- Closes the service opening of a robot arm's shoulder housing, and continues its outer shape.
- Datum: the housing's axis at its lower mouth; angles count from its side neck.
- The opening is a slanted cut, tilted 32°, crossing the axis at 144.2 mm. It is highest (185 mm) on the neck's side, where the housing is 131 mm in diameter, and lowest (95 mm) opposite, at 157 mm diameter. The housing's wall is 4.5 mm.
- A 2 mm foam gasket lies on the cut and is to be squeezed to 1.3 mm.
- Countersunk 3 × 14 mm screws for plastics, bedded in sealant, come radially inward through the housing: at 78° and 282°, 146 mm up, and at 137° and 223°, 101 mm up.
- Boards and wires inside fill 100 mm of diameter up to 195 mm. Below them, the motor's case fills 116 mm up to 138 mm.
- Wiped daily, splashed; IP54.
- 30 a year.

Screws that enter from the side need something to bite behind the housing's wall, so the cap must reach down inside it. Those inner tabs, on a slanted, curved shell, would need slides in a mould, which 30 a year don't justify. I print the cap in PA12 powder, then smooth and paint it.

The shell is 3 mm thick and carries on the housing's taper, ending 223 mm up with a 28 mm edge radius. That leaves 25 mm above the wiring. Its rim is parallel to the housing's cut, 1.3 mm away when the screws are in, which squeezes the gasket by 35%.

Four tabs, 12 mm wide and 6.5 mm thick, hang inside the rim and clear the housing's rim by 0.5 mm or more. Their faces are upright, while the housing widens downward, so at the screws the gap to its wall is 2.9 mm on the upper two and 1.5 mm on the lower two. Their roots merge into the shell. Each has a 2.3 mm pilot hole for the thread-forming screw. The hole goes right through, so the 14 mm screw cannot bottom before its head seats. Stop there: with that gap behind the wall, a screw driven harder bends its tab and can crack it.

CAD program (FreeCAD, mm):

```python
"""J1 cap."""

import math
import FreeCAD as App
import Part
from FreeCAD import Vector

SEAM = 0.5  # half the gap between two links
WALL = 4.5
CAP_WALL = 3
GASKET_GAP = 1.3
FOUR_SCREWS = (78, 137, 223, 282)
HOUSINGS = {
    "J1": dict(mouth=148, belly=158, nose=108, top=223, edge=28, axis=98.5,
               seam=145, slant=32, screws=FOUR_SCREWS),
}
CAP_SCREW_DROP = 8  # below the cap's joint
CAP_SCREW_LENGTH = 14
CAP_TAB = dict(width=12, thick=6.5, pilot=2.3)
ORIGIN, Z_AXIS = Vector(0, 0, 0), Vector(0, 0, 1)


def barrel_radius(h, z):
    """The barrel swells from its mouth to its belly and tapers to its nose, along one cubic."""
    mouth, belly, nose, top, axis = h["mouth"], h["belly"], h["nose"], h["top"], h["axis"]
    rows = [(0, mouth), (0.8 * axis, belly), (axis + 0.35 * (top - axis), belly - 0.19 * (belly - nose)), (top, nose)]
    return sum(d / 2 * math.prod((z - other) / (at - other) for other, _ in rows if other != at) for at, d in rows)


def barrel(h, wall=0.0, start=SEAM):
    """The barrel's outside, or the room inside a wall of that thickness."""
    top = h["top"] - wall
    edge = h["edge"] - wall
    heights = [start + (top - start) * k / 8 for k in range(9)]
    side = [Vector(wall - barrel_radius(h, z), 0, z) for z in heights]
    curve = Part.BSplineCurve()
    curve.interpolate(side)
    spline = curve.toShape()

    # find where the rounded top edge touches the side
    first = low = spline.FirstParameter
    high = spline.LastParameter
    for _ in range(60):
        touch = (low + high) / 2
        tangent = spline.tangentAt(touch)
        inward = Vector(tangent.z, 0, -tangent.x).normalize()
        center = spline.valueAt(touch) + inward * edge
        if center.z < top - edge:
            low = touch
        else:
            high = touch

    middle = (Z_AXIS - inward).normalize()
    arc_start = center - inward * edge
    arc_end = Vector(center.x, 0, top)
    arc = Part.Arc(arc_start, center + middle * edge, arc_end)
    lines = Part.makePolygon([arc_end, Vector(0, 0, top), Vector(0, 0, start), side[0]])
    outline = Part.Wire([curve.toShape(first, touch), arc.toShape()] + lines.Edges)
    return Part.Face(outline).revolve(ORIGIN, Z_AXIS, 360)


def above_seam(h, offset=0.0):
    """The space above the slanted joint."""
    space = Part.makeBox(400, 400, 400, Vector(-200, -200, offset))
    space.Placement = App.Placement(Vector(0, 0, h["seam"]), App.Rotation(Vector(0, 1, 0), -h["slant"])) * space.Placement
    return space


def cap_screws(h):
    """Places of the cap's screws, at the tops of their heads."""
    places = []
    for angle in h["screws"]:
        a = math.radians(angle)
        z = h["seam"]
        for _ in range(4):
            z = h["seam"] + barrel_radius(h, z) * math.cos(a) * math.tan(math.radians(h["slant"]))
        z -= CAP_SCREW_DROP
        radius = barrel_radius(h, z) - 0.6
        places.append(Vector(radius * math.cos(a), radius * math.sin(a), z))
    return places


def make_cap(joint):
    """Closes a housing's slanted opening; tabs reach inside for the screws."""
    h = HOUSINGS[joint]
    width, thick = CAP_TAB["width"], CAP_TAB["thick"]
    above = above_seam(h, GASKET_GAP / 2)
    outside, inside, within = barrel(h), barrel(h, CAP_WALL), barrel(h, CAP_WALL / 2)
    screws = cap_screws(h)
    tabs = []
    for angle, screw in zip(h["screws"], screws):
        z = screw.z
        face = math.sqrt((min(barrel_radius(h, z - 5), barrel_radius(h, z + CAP_SCREW_DROP + 5)) - WALL - 0.4) ** 2 - (width / 2) ** 2)
        at = Vector(face - thick, -width / 2, z - 5)
        tab = Part.makeBox(thick, width, CAP_SCREW_DROP + 14, at)
        root = Part.makeBox(thick + 10, width, CAP_SCREW_DROP + 14, at)
        tab.rotate(ORIGIN, Z_AXIS, angle)
        root.rotate(ORIGIN, Z_AXIS, angle)
        tabs += [tab, root.common(within).common(above)]

    cap = outside.cut(inside).common(above)
    for tab in tabs:
        cap = cap.fuse(tab).removeSplitter()
    for screw in screws:
        inward = Vector(-screw.x, -screw.y, 0)
        cap = cap.cut(Part.makeCylinder(CAP_TAB["pilot"] / 2, CAP_SCREW_LENGTH + 2, screw, inward))  # right through the tabs
    return cap


result = make_cap("J1")
Part.show(result)
```
